A 2.5 ml glass syringe needs a rod between its PTFE piston and the pump's drive pin. The pin is 4.98 mm across, horizontal, and is the datum. The drive arm's face is 3.2 mm behind the rod's axis, and the rod must keep 0.2 mm of float there. The piston is a cup of 8.4 mm bore whose floor is 41.3 mm above the pin. It is 6 mm deep, and its last 1 mm is closed to 7.4 mm after fitting. An O-ring of 6.5 x 1 mm must press the piston's middle lip outward, 2.3 mm below the cup's floor. At the top of the stroke the glass, 10.3 mm in bore, ends 5.4 mm above the pin. The rod pushes with 58 N, or up to about 500 N in a stall, and overcomes about 10 N of friction. Syringes are disinfected in dilute bleach. Quantity: 1,500 a year.

Bleach rules out plain steel, and 316 stainless resists it better than the free-cutting grades. The stem is turned in one piece, 45.3 mm long, then milled and cross-drilled.

The lower end is a button 8 mm across with two flats 6 mm apart, which leave the 0.2 mm of float at the arm. Its 5 mm hole turns freely on the pin. The button ends 4.5 mm above the pin, 0.9 mm short of the glass at the top of the stroke. Above it the rod is 5 mm across, well clear of the bore.

The head is 8.2 mm across and 5 mm long, so the cup's closed skirt grips behind it. Its groove, 6.8 mm at the root, leaves 0.8 mm for the 1 mm O-ring, a squeeze of a fifth. The tapered tip leads into the cup.

The model, in OpenSCAD:

```openscad
// Plunger stem, upright, with z = 0 at its lower end, 4 mm below the pin's axis.
// PIN_Z, VALVE_Z, CAP_TOP, CAP_Z, PISTON_Z and STEM_Z are heights above the pump's underside.

$fn = 96;

PIN_Z = 39.5;
ARM_H = 8;
BUTTON_D = 8;
BUTTON_T = 6;
BUTTON_H = 8.5;
BUTTON_HOLE = 5;
VALVE_Z = 106;
VALVE_FLAT = 16;
CAP_H = 7;
CAP_GAP = 0.5;
CAP_TOP = VALVE_Z - VALVE_FLAT - CAP_GAP;
CAP_Z = CAP_TOP - CAP_H;
PISTON_H = 7.4;
DEAD_GAP = 0.3;
PISTON_Z = CAP_Z - DEAD_GAP - PISTON_H;
PISTON_DEPTH = 6;
SKIRT_H = 1;
STEM_HEAD = 8.2;
O_RING_H = 3.7;
O_GROOVE = [6.8, 1.4];
STEM_D = 5;
STEM_Z = PIN_Z - ARM_H / 2;
STEM_L = PISTON_Z + PISTON_DEPTH - STEM_Z;
eps = 0.01;

// Revolves [diameter, z] points about z.
module turned(profile) {
    rotate_extrude()
        polygon([for (p = profile) [p[0] / 2, p[1]]]);
}

function stem_profile() =
    let (
        head = STEM_HEAD,
        foot = STEM_L - PISTON_DEPTH + SKIRT_H,
        root = O_GROOVE[0],
        width = O_GROOVE[1],
        groove = STEM_L - PISTON_DEPTH + O_RING_H - width / 2
    )
    [
        [BUTTON_D - 0.6, 0], [BUTTON_D, 0.3], [BUTTON_D, BUTTON_H],
        [STEM_D, BUTTON_H], [STEM_D, foot], [head, foot],
        [head, groove], [root, groove],
        [root, groove + width], [head, groove + width],
        [head, STEM_L - 1], [head - 0.8, STEM_L]
    ];

module stem() {
    difference() {
        turned(concat([[0, 0]], stem_profile(), [[0, STEM_L]]));
        for (side = [-1, 1])
            translate([0, side * (BUTTON_T + BUTTON_D) / 2, BUTTON_H / 2])
                cube([BUTTON_D, BUTTON_D, BUTTON_H + 2 * eps], center = true);
        translate([0, 0, PIN_Z - STEM_Z])
            rotate([90, 0, 0])
                cylinder(h = BUTTON_T + 2, d = BUTTON_HOLE, center = true);
    }
}

stem();
```
